In a robot joint's holding brake, one disc must slip at a set torque when the motor shaft is caught. It lies in a 55 mm recess on a friction ring, 42.6 to 54.8 mm in diameter, and a spring presses on its upper face near the rim with up to 147 N. Disc and spring share 2.5 mm of height. A 24 mm shaft turns freely through the middle. Three steel pins with 3.8 mm tails are riveted in, 16.7 mm from the axis and 120° apart; in a catch at full speed they are pushed some 6 mm above the disc and bring in up to 44 N m. The yearly need is 6,000.

The disc needs two flat, hard faces and three strong holes, which a stamping gives directly. I use C45, 1.5 mm thick, hardened and tempered to about 40 HRC, so that neither the spring's edge nor the pins dig in. That thickness leaves 1 mm for the spring.

The worst catch puts 44 / (3 × 0.0167) = 880 N on each pin. Over a 3.8 mm tail in 1.5 mm of steel the sideways push alone makes about 154 MPa, well within hardened C45. The pins also pry at their holes, since they are pushed above the disc; that has to be tested.

The outside is 54.6 mm, so the recess centres the disc with 0.2 mm of play all round. The bore is 25 mm, which leaves 0.5 mm to the shaft. As that is more than the play in the recess, the disc can never rub on the shaft while the brake is released. Between each pin hole and the bore 2.3 mm of steel remain.

CAD program (FreeCAD, mm):

```python
"""Brake disc."""

import math
import FreeCAD as App
import Part
from FreeCAD import Vector

DISC = 1.5
DISC_RADIUS = 27.3
DISC_BORE = 12.5
GUIDE_RADIUS = 16.7
GUIDE_TAIL = 3.8
RATCHET_TEETH = 3


def polar(radius, angle):
    return radius * math.cos(math.radians(angle)), radius * math.sin(math.radians(angle))


def bolt_circle(radius, count, start):
    return [polar(radius, start + 360 * k / count) for k in range(count)]


def guide_pins():
    return bolt_circle(GUIDE_RADIUS, RATCHET_TEETH, 180 / RATCHET_TEETH)


disc = Part.makeCylinder(DISC_RADIUS, DISC)
holes = [Part.makeCylinder(DISC_BORE, DISC)]
for x, y in guide_pins():
    holes.append(Part.makeCylinder(GUIDE_TAIL / 2, DISC, Vector(x, y, 0)))

result = disc.cut(holes)
Part.show(result)
```
